A 2.4 L plasma chamber is fed with process gas through one small valve and vented with air through another. One body is to hold both valves' seats against the chamber's side. The datum is the point midway between the chamber's two ports.

- Chamber: upright flat face; 4 mm ports at ±15 mm and M4 threads 9.5 mm deep at ±29 mm, all on one level line.
- Two bought actuators, fitted from above: thread M16 × 1, nose 7 mm, body 26 mm in diameter, O-ring 16 × 1.5 mm under the head. Each has a 6 mm rubber tip that shuts 15.5 mm below the head's seat with 3 N and lifts 1.5 mm.
- From below: a vent filter and a gas connector, both G1/8 with 7 mm threads.
- Gas at up to 2 bar, including oxygen; chamber down to 0.5 Pa.
- Venting takes 20 s at most.
- 120 a year.

Both valves need a seat square to their thread and a tight path into the chamber. A block of 6061-T6, 42 × 68 × 33, is milled face by face, and each seat is cut in one set-up with its thread.

- **Seats:** raised rings, 2.2 outside and 1.5 inside. Gas at 2 bar lifts with π/4 × 2.2² × 0.2 = 0.8 N, against the spring's 3.
- **Orifice 1.5:** it sets the venting time, estimated at 13 s and still to be tested.
- **Valve axes:** 25 from the chamber and 30 apart, so the 26 mm bodies stand 12 off the wall and 4 from each other. They lie in line with the ports, and a straight 4 mm hole joins each valve room to the chamber.
- **Seals:** the grooves round the ports are 1.5 deep for a 2 mm cord, a squeeze of 25%.
- **Fixing:** two 4.5 holes run through the block, outside the valve rooms.

CAD program (FreeCAD, mm):

```python
"""Gas manifold. Bodies and seats of the vent and gas valves. Origin: on its face on the chamber, midway between the two ports; x points away from the chamber and z up."""

import FreeCAD as App
import Part
from FreeCAD import Vector

UP = Vector(0, 0, 1)
DOWN = Vector(0, 0, -1)
RIGHT = Vector(1, 0, 0)
SIDES = (-1, 1)
CLEAR = {3: 3.4, 4: 4.5, 5: 5.5, 6: 6.6}
G18, G18_PITCH = 9.73, 0.907  # ISO 228 G1/8
GROOVE = {1.5: (2, 1.15), 2: (2.7, 1.5), 2.5: (3.3, 1.9), 3: (4, 2.3)}  # by cord: width, depth
SMALL_SEAL = (6, 2)
MANIFOLD_W = 42
MANIFOLD_L = 68
MANIFOLD_TOP = 14
MANIFOLD_UNDER = -19
MANIFOLD_SCREW = 29
PILOT_OUT, PILOT_PITCH = 25, 30
PILOT_THREAD = 16
PILOT_NOSE = 7
PILOT_ROOM = 17
PILOT_SEAT = 15.5
PILOT_SEAL = (16, 1.5)
ORIFICE, PILOT_SEAT_D, GAS_HOLE = 1.5, 2.2, 4  # the spring shuts with 3 N, against 0.8 N of gas at 2 bar over the vacuum


def drill(body, points, way, d, depth):
    """Holes in the body, entering at points along way."""
    return body.cut([Part.makeCylinder(d / 2, depth, p, way) for p in points])


def tap(body, points, way, m, depth, pitch):
    """Blind threads; the core hole runs two pitches deeper."""
    body = drill(body, points, way, m, depth)
    return drill(body, points, way, round(m - pitch, 1), depth + 2 * pitch)


def seal_groove(body, point, way, ring):
    """A face groove whose inner wall carries the O-ring against the atmosphere."""
    width, depth = GROOVE[ring[1]]
    outer = Part.makeCylinder(ring[0] / 2 + width, depth, point, way)
    inner = Part.makeCylinder(ring[0] / 2, depth, point, way)
    return body.cut(outer.cut(inner))


def seal_recess(body, points, way, ring):
    """A counterbore for an O-ring that lies round a spigot."""
    width, depth = GROOVE[ring[1]]
    return drill(body, points, way, ring[0] + 2 * width, depth)


ys = [s * PILOT_PITCH / 2 for s in SIDES]
manifold = Part.makeBox(MANIFOLD_W, MANIFOLD_L, MANIFOLD_TOP - MANIFOLD_UNDER,
                        Vector(0, -MANIFOLD_L / 2, MANIFOLD_UNDER))
mouths = [Vector(PILOT_OUT, y, MANIFOLD_TOP) for y in ys]
manifold = drill(manifold, mouths, DOWN, PILOT_THREAD - 1, PILOT_ROOM)
manifold = drill(manifold, mouths, DOWN, PILOT_THREAD, PILOT_NOSE + 1.5)
manifold = seal_recess(manifold, mouths, DOWN, PILOT_SEAL)
manifold = manifold.fuse([
    Part.makeCylinder(PILOT_SEAT_D / 2, PILOT_ROOM - PILOT_SEAT, Vector(PILOT_OUT, y, MANIFOLD_TOP - PILOT_ROOM))
    for y in ys
]).removeSplitter()  # raised seats
manifold = drill(manifold, mouths, DOWN, ORIFICE, MANIFOLD_TOP - MANIFOLD_UNDER)
manifold = tap(manifold, [Vector(PILOT_OUT, y, MANIFOLD_UNDER) for y in ys], UP, G18, 8.5, G18_PITCH)
manifold = drill(manifold, [Vector(0, y, 0) for y in ys], RIGHT, GAS_HOLE, PILOT_OUT - 6)
for y in ys:
    manifold = seal_groove(manifold, Vector(0, y, 0), RIGHT, SMALL_SEAL)
manifold = drill(manifold, [Vector(0, s * MANIFOLD_SCREW, 0) for s in SIDES], RIGHT, CLEAR[4], MANIFOLD_W)

result = manifold.removeSplitter()
Part.show(result)
```
